Inside a domed cat toy, a mouse on a swinging wand is steered into six ports by a chamber, and this part is its upper half; 200,000 are needed yearly. Heights are from the joint plane, radii from the centre line. The lower half has six funnels, at 30° and every 60° on, that narrow by 19° a side to a 38 mm bore at 87 mm radius, and a flange of 87 mm radius with a gate scar at 180°. It offers bosses for 2.9 mm screws at 78 mm radius (60, 180, 300°), and open legs of 9.4 mm bore at 79 mm (0, 120, 240°), down which screws with 5.5 mm heads are driven after closing. The mouse's back passes 15 mm up, and a screw head 14 mm up circles at 47 mm. The dome's inside lies at 91 mm radius at the plane and 71 mm at 20 mm up. Hair and grit get in.

The lid continues the lower half's funnels upward, so the mouse's flanks meet the same walls on both sides of the joint. Its ceiling is 20 mm up, 5 mm over the mouse's back. Everything opens downward from the joint plane, so an ABS moulding with 2 mm walls needs no slides.

The funnels' ends are trimmed to the dome's curve with about 0.5 mm to spare. High up, the dome cuts them off before they have fully narrowed.

Three rings, 8.8 mm across and 2 mm deep, drop into the legs' bores and locate the lid. Their 6.4 mm holes let the leg screws and a driver through, so the closed chamber can be mounted as a unit. Three 3.4 mm holes take the lid's own screws, and a notch in the flange clears the gate scar.

CAD program (build123d, mm):

```python
"""Guide lid."""

import functools
import math
from build123d import *

DRAFT = 1
DOME_R, DOME_TOP, RIM_Z, DOME_WALL = 125, 134, 2, 2.5
SKIRT_LEAN, SKIRT_Z, CROWN_R = 8, 79, 70  # handles of the profile: up the skirt, and across the crown
SLEEVE_D = 38
PORT_Z = 87
PORT_ANGLES = range(30, 390, 60)
SLEEVE_GAP = 0.5
BIG_HOLE = 3.4
WALL = 2
LEG_R = 79
LEG_ANGLES = (0, 120, 240)
THROAT, FUNNEL_ANGLE, FUNNEL_START = 87, 19, 36
FLOOR, CEILING, FLANGE_R, SWEEP_R = 22, 20, 87, 56
LID_SCREW_R = 78
LID_SCREW_ANGLES = (60, 180, 300)
LEG_BORE = 9.4


def peg(d, z0, z1, draft=0.0, mode=Mode.ADD):
    """A round boss or hole, d across at z0, that narrows toward z1 by its draft."""
    ends = [d / 2, d / 2 - abs(z1 - z0) * math.tan(math.radians(draft))][::1 if z1 > z0 else -1]
    with Locations((0, 0, (z0 + z1) / 2)):
        Cone(*ends, abs(z1 - z0), mode=mode) if draft else Cylinder(d / 2, abs(z1 - z0), mode=mode)


def hole(d, z0, z1, draft=0.0):
    peg(d, z0, z1, draft, Mode.SUBTRACT)


def pad(sketch, z0, z1, draft=0.0, mode=Mode.ADD):
    """A sketch raised from z0 to z1; it narrows on the way by its draft."""
    prism = Solid.extrude(Pos(0, 0, z0) * sketch.face(), (0, 0, z1 - z0))
    if draft:
        sides = [face for face in prism.faces() if abs(face.normal_at().Z) < 0.5]
        prism = prism.draft(sides, Plane((0, 0, z0), z_dir=(0, 0, z1 - z0)), draft)
    add(prism, mode=mode)


def pocket(sketch, z0, z1, draft=0.0):
    pad(sketch, z0, z1, draft, Mode.SUBTRACT)


def rect(x, y, length, width, radius=0.0, angle=0.0):
    """A rectangle about (x, y), turned about the origin by angle."""
    with BuildSketch(mode=Mode.PRIVATE) as sketch:
        RectangleRounded(length, width, radius) if radius else Rectangle(length, width)
    return Rot(0, 0, angle) * Pos(x, y) * sketch.sketch_local


def outline(points):
    return Face(Wire.make_polygon(points))


def polar(r, angle):
    return r * math.cos(math.radians(angle)), r * math.sin(math.radians(angle))


def ring_of(r, angles):
    return [polar(r, a) for a in angles]


def turned(points):
    """A solid of revolution about z from (radius, z) corners."""
    with BuildPart(mode=Mode.PRIVATE) as part:
        revolve(Plane.XZ * outline(points), Axis.Z)
    return part.part


@functools.cache
def dome_body(inset=0.0):
    """All that lies inside the dome's skin, less inset."""
    r, top = DOME_R - inset, DOME_TOP - inset
    with BuildPart(mode=Mode.PRIVATE) as part:
        with BuildSketch(Plane.XZ):
            with BuildLine():
                Bezier((r, RIM_Z), (r - SKIRT_LEAN, SKIRT_Z - 0.6 * inset), (CROWN_R - 0.6 * inset, top), (0, top))
                Polyline((0, top), (0, RIM_Z), (r, RIM_Z))
            make_face()
        revolve(axis=Axis.Z)
    return part.part


@functools.cache
def chamber(grow=0.0):
    """The room that the mouse moves in, about the height of the ports; grow gives the outside of its walls."""
    slope = math.radians(FUNNEL_ANGLE)
    r, throat = SLEEVE_D / 2 + grow, THROAT + grow * math.tan(slope / 2)
    funnel = turned([(0, FUNNEL_START), (r + (throat - FUNNEL_START) * math.tan(slope), FUNNEL_START), (r, throat), (r, DOME_R), (0, DOME_R)])
    with BuildPart(mode=Mode.PRIVATE) as part:
        peg(2.5 * FUNNEL_START, -FLOOR - grow, CEILING + grow)
        with Locations(*[Rot(0, 0, a) * Rot(0, 90, 0) for a in PORT_ANGLES]):
            add(funnel)
        pad(rect(0, 0, 3 * DOME_R, 3 * DOME_R), -FLOOR - grow, CEILING + grow, mode=Mode.INTERSECT)
        peg(2 * (SWEEP_R + grow), -FLOOR - grow, -FLOOR / 4, -DRAFT)  # in the lower half only: room for the crank that carries the wand
    return part.part


def guide_shell(side):
    """The walls and the flange of the half above (1) or below (-1) the split, trimmed to the dome."""
    with BuildPart(mode=Mode.PRIVATE) as part:
        add(chamber(WALL))
        split(bisect_by=Plane.XY, keep=Keep.TOP if side > 0 else Keep.BOTTOM)
        peg(2 * FLANGE_R, 0, side * WALL)
        add(chamber(), mode=Mode.SUBTRACT)
        add(Pos(0, 0, -PORT_Z) * dome_body(DOME_WALL + SLEEVE_GAP), mode=Mode.INTERSECT)
    return part.part


with BuildPart() as part:
    add(guide_shell(1))
    with Locations(*ring_of(LEG_R, LEG_ANGLES)):
        peg(LEG_BORE - 0.6, 0, -2, 4)
        hole(LEG_BORE - 3, -2, WALL)
    with Locations(*ring_of(LID_SCREW_R, LID_SCREW_ANGLES)):
        hole(BIG_HOLE, 0, WALL)
    pocket(rect(-FLANGE_R, 0, 6, 8, 1), 0, WALL)  # clears the scar of the floor's gate

result = part.part
```
